- Upright beside a shoe that takes a leg's load from the ankle joint to the sole.
- Datum: the ankle's axis, with x down.
- A 12 mm shaft is pressed in on the axis. The ankle link turns on it; the link's load acts about 13 mm outboard of this part's middle.
- A 10 mm pin at x = -28 stops the ankle's travel.
- A 6 mm spring post stands at x = 88, 20 mm ahead of the axis on either foot.
- The sole's top lies at x = 120. Three M5 screws come up through it, 22 mm apart fore and aft.
- Sideways room: from 1.1 to 13 mm inboard of the link's face; beyond that is the shoe.
- Load: 1.1 kN down, in each step.
- Wet floors.
- 40 needed yearly, left and right feet together.

There are only 12 mm of room beside the shoe, so this is a flat upright, 10 mm thick, milled from 7075-T6 plate. The load stands off its middle and bends it: 1.1 kN x 13 mm = 14 N m.

It is 38 mm wide at the shaft and widens to 64 mm at the foot, which spreads the three screws' pull and steadies the shoe fore and aft. A tapered window takes out metal along the middle. Beside it about 24 mm of width remains, so bending gives 14,000 / 400 = 35 MPa, far below what 7075 bears in repeated loading, even anodised.

Shaft, stop pin and post are pressed into reamed holes. There is a post hole on each flank, so one piece serves both feet. The foot's end is tapped M5, 14.5 mm deep, so it needs no flange beside the shoe.

On wet floors bare 7075 corrodes, soonest round the stainless shaft, pin and post. So the upright is anodised, with its reamed and tapped holes plugged to keep their size. The three are pressed in with sealant, which is wiped off the face before the link goes on, and sealant fills the spare post hole. The sole's screws go in with thread lock all round, which keeps water out of the bare threads.

The part in build123d (millimetres):

```python
"""Heel support. Origin on the ankle's axis, x down. Anodised, but for its reamed and tapped holes."""

import math
from build123d import *

ANKLE_Z = 130
PITCH = {2: 0.4, 3: 0.5, 4: 0.7, 5: 0.8, 6: 1, 8: 1.25}
DRILL_POINT = 118
TIGHT = 0.02
BREAK = 0.3


def pairs(*points):
    """Each point and its mirror image across the x axis."""
    return [(x, way * y) for x, y in points for way in (1, -1)]


ANKLE_PIN = 12
CRANK_R = 28
CRANK_D = 10
POST_AHEAD = 20
POST_DOWN = 88
POST_D = 6
HEEL_T, HEEL_HEAD, HEEL_BASE, HEEL_TAP = 10, 38, 32, 14.5
HEEL_SCREWS, HEEL_NECK, HEEL_WINDOW = (-22, 0, 22), 19, ((36, 0, 8), (70, 0, 14))
OUTSOLE_T = 6
PLATE_T = 4
MIDSOLE_Z = OUTSOLE_T + PLATE_T
UP = (0, 0, 1)


def rounded_edges(corners, radii, closed):
    """Lines and arcs through corners, each rounded by its radius."""
    points, ends = [Vector(c) for c in corners], []
    for k, (p, r) in enumerate(zip(points, radii)):
        if not r or not closed and k in (0, len(points) - 1):
            ends.append((p, None, p))
            continue
        a, b = (points[k - 1] - p).normalized(), (points[(k + 1) % len(points)] - p).normalized()
        half = math.acos(a.dot(b)) / 2
        ends.append((p + a * (r / math.tan(half)), p + (a + b).normalized() * (r / math.sin(half) - r), p + b * (r / math.tan(half))))
    edges = []
    for k, (start, middle, end) in enumerate(ends):
        if middle is not None:
            edges.append(Edge.make_three_point_arc(start, middle, end))
        if (closed or k < len(ends) - 1) and (ends[(k + 1) % len(ends)][0] - end).length > 1e-6:
            edges.append(Edge.make_line(end, ends[(k + 1) % len(ends)][0]))
    return edges


def flat_face(edges):
    face = Face(Wire(edges))
    return face if face.normal_at().Z > 0 else -face


def outline(*corners):
    """A sketch through corners (x, y) or (x, y, radius)."""
    return flat_face(rounded_edges([c[:2] for c in corners], [c[2] if len(c) > 2 else 0 for c in corners], True))


def both_sides(*corners):
    """Corners above the x axis, followed by their mirror images."""
    return [*corners, *((c[0], -c[1], *c[2:]) for c in reversed(corners))]


def chamfered(corners):
    """The points of a turned section from corners (diameter, z) or (diameter, z, chamfer)."""
    points = []
    for k, (d, z, *size) in enumerate(corners):
        for other in (corners[k - 1], corners[(k + 1) % len(corners)]) if size else ():
            far = math.hypot((other[0] - d) / 2, other[1] - z)
            points.append((d + (other[0] - d) * size[0] / far, z + (other[1] - z) * size[0] / far))
        if not size:
            points.append((d, z))
    return points


def turned(corners):
    """The half section of a turned piece, to be revolved about z."""
    return Plane.XZ * outline(*((d / 2, z) for d, z in chamfered(corners)))


def egg(first, second, less=0):
    """A sketch round two circles (x, y, radius) on the x axis."""
    (a, _, r), (b, _, s) = first, second
    r, s = r - less, s - less
    lean = (r - s) / (b - a)
    p, q = [(a + r * lean, way * r * math.sqrt(1 - lean**2)) for way in (1, -1)], [(b + s * lean, way * s * math.sqrt(1 - lean**2)) for way in (1, -1)]
    return flat_face([Edge.make_three_point_arc(p[0], (a - r, 0), p[1]), Edge.make_line(p[1], q[1]), Edge.make_three_point_arc(q[1], (b + s, 0), q[0]), Edge.make_line(q[0], p[0])])


def on(z, points):
    return [(x, y, z) for x, y in points]


def pad(sketch, z0, z1, mode=Mode.ADD, plane=Plane.XY):
    extrude(plane.offset(z0) * sketch, z1 - z0, dir=plane.z_dir, mode=mode)


def pocket(sketch, z0, z1, plane=Plane.XY):
    pad(sketch, z0, z1, Mode.SUBTRACT, plane)


def rounds(points, way, corners, mode):
    """A turned feature at each point, with its z along way."""
    feature = Solid.revolve(turned(corners), 360, Axis.Z)
    add([Plane(p, z_dir=way).location * feature for p in points], mode=mode)


def holes(points, way, d, depth, lead=0):
    """Plain holes from these points along way; lead chamfers both mouths."""
    wall = [(d + 2 * lead, 0), (d, lead), (d, depth - lead), (d + 2 * lead, depth)] if lead else [(d, 0), (d, depth)]
    rounds(points, way, [(0, 0), *wall, (0, depth)], Mode.SUBTRACT)


def blind(points, way, d, depth, pilot, further):
    """Blind holes whose pilot drill goes on past the tap or the reamer."""
    tip = pilot / 2 / math.tan(math.radians(DRILL_POINT / 2))
    rounds(points, way, [(0, 0), (d, 0), (d, depth), (pilot, depth), (pilot, depth + further), (0, depth + further + tip)], Mode.SUBTRACT)


def tap_drill(m):
    return round(m - PITCH[m] + 0.01, 1)


def tapped(points, way, m, depth):
    blind(points, way, m, depth, tap_drill(m), 3 * PITCH[m])


HEEL_LONG = ANKLE_Z - MIDSOLE_Z

with BuildPart() as p:
    pad(outline(*both_sides((-HEEL_HEAD, HEEL_NECK, 16), (30, HEEL_NECK, 80), (HEEL_LONG - 18, HEEL_BASE, 30), (HEEL_LONG, HEEL_BASE, 2))), 0, HEEL_T)
    pocket(egg(*HEEL_WINDOW), 0, HEEL_T)
    holes([(0, 0, 0)], UP, ANKLE_PIN, HEEL_T, BREAK)
    holes([(-CRANK_R, 0, 0)], UP, CRANK_D - TIGHT, HEEL_T)
    holes(on(0, pairs((POST_DOWN, POST_AHEAD))), UP, POST_D - TIGHT, HEEL_T)
    tapped([(HEEL_LONG, y, HEEL_T / 2) for y in HEEL_SCREWS], (-1, 0, 0), 5, HEEL_TAP)

result = p.part
```
